After winding, each stator slot of a servo motor has to be closed toward the rotor, and its two coils, which belong to different phases at many slots, kept apart. One part should do both. It is pushed in from the end, then impregnated with resin, and may reach 155 °C.

From the motor's axis, along the slot's centre: the mouth is 3.2 mm wide. Behind it, 0.25 mm insulating lips lie on the undersides of the tooth tips, with their inner edges at radius 26.5. They slope outward by 0.35 mm per mm. The lined floor is at radius 42.2. Between the coils a lane of 3.0 mm is free. It widens toward the mouth, where the innermost wires, 1.01 mm thick over their enamel, have their centres 28.1 mm out and 2.85 mm to either side of the slot's centre.

The stack is 110 long. The coils run on straight for up to 8.1 mm in front of it and 3 mm behind before they turn over the teeth. Plan for 60,000 a year.

The section doesn't change along its length, so it is an extruded profile cut to 127 mm. PPSU keeps its stiffness at 155 °C and can be extruded this thin.

The section is a T. Its wings are 5.2 wide and 0.7 thick and slope with the lips they rest on, so they can't drop through the 3.2 mm mouth. The web is also 0.7 thick. It reaches to radius 41.9, 0.3 short of the lined floor, and leaves 1.15 mm to the wires on either side.

The wings are the tight spot. Their outer corners clear the innermost wires by only 0.17 mm, and touch them if the wedge lifts off its lips by the 0.2 mm that the web's corners leave to the floor. So as drawn it can scrape enamel on its way in. Before the extrusion die is cut, the wings must be narrowed to 4.8 mm. That leaves 0.32 mm to the wires, or 0.17 mm with the wedge lifted, and the wings still reach 0.8 mm past the mouth on each side.

The wedge stands out 11 mm in front and 6 mm behind. That is about 3 mm beyond the coils' straight runs at each end, so the web also parts the end turns where neighbouring coils come closest.

The model, in CadQuery:

```python
"""Slot wedge."""

from math import cos, hypot, radians, sin
import cadquery as cq

SHEET, SHEETS = 0.5, 220  # with their bonding varnish
STACK = SHEET * SHEETS
TEETH = 12
TOOTH_PITCH = 360 / TEETH
TOOTH_W, TIP_AT, TIP_SLOPE, SLOT_AT, SLOT_OPEN = 7.5, 26.8, 0.6, 41, 3.2
FILM = 0.25
WEDGE_W, WEDGE_T, WEDGE_PLAY, WEDGE_FRONT, WEDGE_REAR = 5.2, 0.7, 0.3, 11, 6  # it stands out at both ends, between the end turns


def polar(r, angle):
    return r * cos(radians(angle)), r * sin(radians(angle))


def turned(point, angle):
    (c, s), (x, y) = polar(1, angle), point
    return x * c - y * s, x * s + y * c


SLOT_HALF = TOOTH_PITCH / 2
SLOT_APEX = SLOT_AT / cos(radians(SLOT_HALF))

TIP_ROOT_X, TIP_ROOT_Y = turned((TIP_AT, -TOOTH_W / 2), SLOT_HALF)  # the underside of a tooth's tip, from the flank to the slot's mouth
TIP_END_X, TIP_END_Y = TIP_ROOT_X - TIP_SLOPE, SLOT_OPEN / 2
TIP_LEAN = (TIP_ROOT_X - TIP_END_X) / (TIP_ROOT_Y - TIP_END_Y)
WEDGE_L = WEDGE_FRONT + STACK + WEDGE_REAR


def wedge_outline():
    """Its wings lie on the liner's lips and shut the slot's mouth; its web parts the slot's two coils."""
    foot = TIP_END_X + FILM * hypot(1, TIP_LEAN)
    tip = foot + TIP_LEAN * (WEDGE_W / 2 - TIP_END_Y)
    half = [(SLOT_APEX - FILM - WEDGE_PLAY, WEDGE_T / 2), (foot + WEDGE_T, WEDGE_T / 2), (foot + WEDGE_T, TIP_END_Y), (tip + WEDGE_T - 0.1, WEDGE_W / 2), (tip, WEDGE_W / 2), (foot, TIP_END_Y)]
    return half + [(x, -y) for x, y in half[::-1]]


wedge = cq.Workplane("XY").polyline(wedge_outline()).close().extrude(WEDGE_L)

result = wedge
```
